Driven by a belt pulley, this shaft turns a robot's tool through an equal gear at right angles, with 16 teeth of module 1.5, at up to 5,100 rpm and 0.9 N·m. Measured from the crossing of the two axes, an 8 × 16 × 4 bearing with a 0.5 mm shim before it starts at 25 mm, an 8 × 19 × 6 bearing lies from 44 to 50 mm, with a 15 mm spacer between the two inner rings, and the pulley's 8 mm bore follows to 57.2 mm, driven by a 2 × 2 × 6 key and clamped from the end with 2.5 kN. The gears run in grease in a 34 mm bore, and 500 shafts are needed a year.

Gear and shaft are one piece, since a separate gear would need a joint on an 8 mm shaft. It is turned from 16MnCr5. The teeth are milled and case-hardened, and the bearing seats ground.

The teeth are about 4.5 mm long, on a head 25.7 mm across. The tooth force is 0.9 / 0.010 = 90 N, which gives roughly 50 MPa at the root. Wear therefore decides the steel, not strength. The teeth are stubbed. Those of both gears are thinned by about 0.15 mm, which gives the pair 0.3 mm backlash at their outer end with the nominal shims.

A 10 mm collar ends at 24.5 mm and backs the shim, which sets the mesh. The first bearing is pressed on at 8.006 mm. The seat of the second is 7.98 mm, so shaft and bearing slide together without force. The shaft ends at 56.5 mm, 0.7 mm inside the pulley, so that the washer clamps the pulley and not the shaft. The shims decide this length: they are picked from 0.2 to 0.8 mm, and the thinnest lets the shaft out by 0.3 mm, which still leaves 0.4 mm. A shaft that ended at 57 mm would then stand 0.1 mm past the pulley, which would be loose.

The weak spot is at the end: only 0.8 mm remains between keyway and M4 thread.

The model, in CadQuery:

```python
"""Bevel pinion."""

import math
import cadquery as cq

KEY_PRESS = 0.02
SLIP = 0.02  # the clearance of bearing rings that slide
CHAMFER = 0.3
TAP_D, TAP_DRILL, TAP_PITCH, TAP_DEPTH = 4, 3.3, 0.7, 8.5
WRIST_SIDE = 34
SERVO_SHAFT, SERVO_SHAFT_L = 8, 19
PULLEY_Y = 51.5
PULLEY_NOSE = 1.5
SMALL_KEY = 2
SMALL_KEY_L = 6
SMALL_KEY_FLOOR = 2.8
WRIST_MOTOR_Y = 38
PINION_BEARING = (55, 72, 9)
SMALL_BEARING = (8, 16, 4)
SHIM = 0.5  # nominal; picked from 0.2 to 0.8 in steps of 0.05 to set the mitre gears' mesh
BEVEL_MODULE, BEVEL_TEETH, BEVEL_FRONT = 1.5, 16, 8.2

PINION_BEARING_Y = WRIST_SIDE - PINION_BEARING[2]


def involute(angle):
    return math.tan(angle) - angle


PULLEY_SEAT_Y, COLLAR_D = PULLEY_Y - PULLEY_NOSE, 10
JOURNAL_PRESS = 0.006
JOURNAL, SLIP_SEAT = SMALL_BEARING[0] + JOURNAL_PRESS, SMALL_BEARING[0] - SLIP
SHAFT_END_Y = WRIST_MOTOR_Y + SERVO_SHAFT_L
PINION_END_Y = SHAFT_END_Y - 0.5  # stays inside the pulley even with the thinnest shim
CONE = BEVEL_MODULE * BEVEL_TEETH / math.sqrt(2)
BEVEL_TIP, BEVEL_ROOT, BEVEL_BACKLASH = 0.8 * BEVEL_MODULE, -BEVEL_MODULE, 0.16


def on_cone(across, height, scale=1.0):
    """A point of the heel's section, `height` above the pitch cone, drawn toward the apex by `scale`."""
    return cq.Vector((CONE + height) / math.sqrt(2), across, (CONE - height) / math.sqrt(2)) * scale


def bevel_flank():
    """Root, pitch and top points of one flank of a tooth gap at the heel: across, height."""
    pressure, points = math.radians(20), []
    for r in (CONE + BEVEL_ROOT, CONE, CONE + BEVEL_TIP + 0.5):
        angle = (math.pi * BEVEL_MODULE / 2 + BEVEL_BACKLASH) / (2 * CONE) + involute(math.acos(min(CONE * math.cos(pressure) / r, 1))) - involute(pressure)
        points.append((r * math.sin(angle), r * math.cos(angle) - CONE))
    return points


def bevel_gaps():
    sections = []
    for scale in (0.5, 1.15):
        left, right = ([on_cone(side * across, height, scale) for across, height in bevel_flank()] for side in (1, -1))
        sections.append(cq.Wire.assembleEdges([
            cq.Edge.makeThreePointArc(*left),
            cq.Edge.makeLine(left[2], right[2]),
            cq.Edge.makeThreePointArc(*right[::-1]),
            cq.Edge.makeLine(right[0], left[0]),
        ]))
    gap = cq.Solid.makeLoft(sections, True)
    return cq.Compound.makeCompound([
        gap.rotate(cq.Vector(0, 0, 0), cq.Vector(0, 0, 1), 360 * k / BEVEL_TEETH) for k in range(BEVEL_TEETH)
    ])


heel, back = on_cone(0, BEVEL_TIP), on_cone(0, BEVEL_ROOT - 1)
collar_end = PINION_BEARING_Y - SHIM
journal_end = PINION_BEARING_Y + SMALL_BEARING[2]

blank = (
    cq.Workplane("XZ")
    .polyline([
        (0, BEVEL_FRONT),
        (heel.x * BEVEL_FRONT / heel.z, BEVEL_FRONT),
        (heel.x, heel.z),
        (back.x, back.z),
        (COLLAR_D / 2, back.z),
        (COLLAR_D / 2, collar_end - CHAMFER),
        (COLLAR_D / 2 - CHAMFER, collar_end),
        (JOURNAL / 2, collar_end),
        (JOURNAL / 2, journal_end),
        (SLIP_SEAT / 2, journal_end),
        (SLIP_SEAT / 2, PINION_END_Y - CHAMFER),
        (SLIP_SEAT / 2 - CHAMFER, PINION_END_Y),
        (0, PINION_END_Y),
    ])
    .close()
    .revolve(360, (0, 0), (0, 1))
)

# The keyway in the 8 mm shaft; it runs out through the shaft's end.
key_width = SMALL_KEY - KEY_PRESS
key_first = PULLEY_SEAT_Y + 0.5 + SMALL_KEY / 2
key_travel = SMALL_KEY_L - SMALL_KEY + 2
keyway = (
    cq.Workplane("YZ", origin=(SMALL_KEY_FLOOR, 0, 0))
    .center(0, key_first + key_travel / 2)
    .slot2D(key_travel + key_width, key_width, 90)
    .extrude(SERVO_SHAFT / 2 - SMALL_KEY_FLOOR + 0.1)
)

# pulley screw
drill_r, drill_depth = TAP_DRILL / 2, TAP_DEPTH + 2 * TAP_PITCH
pulley_screw = (
    cq.Workplane("XZ", origin=(0, 0, PINION_END_Y))
    .polyline([
        (0, 0),
        (TAP_D / 2, 0),
        (TAP_D / 2, -TAP_DEPTH),
        (drill_r, -TAP_DEPTH),
        (drill_r, -drill_depth),
        (0, -drill_depth - drill_r * math.tan(math.radians(20))),
    ])
    .close()
    .revolve(360, (0, 0), (0, 1))
)

result = blank.cut(bevel_gaps()).cut(keyway).cut(pulley_screw)
```
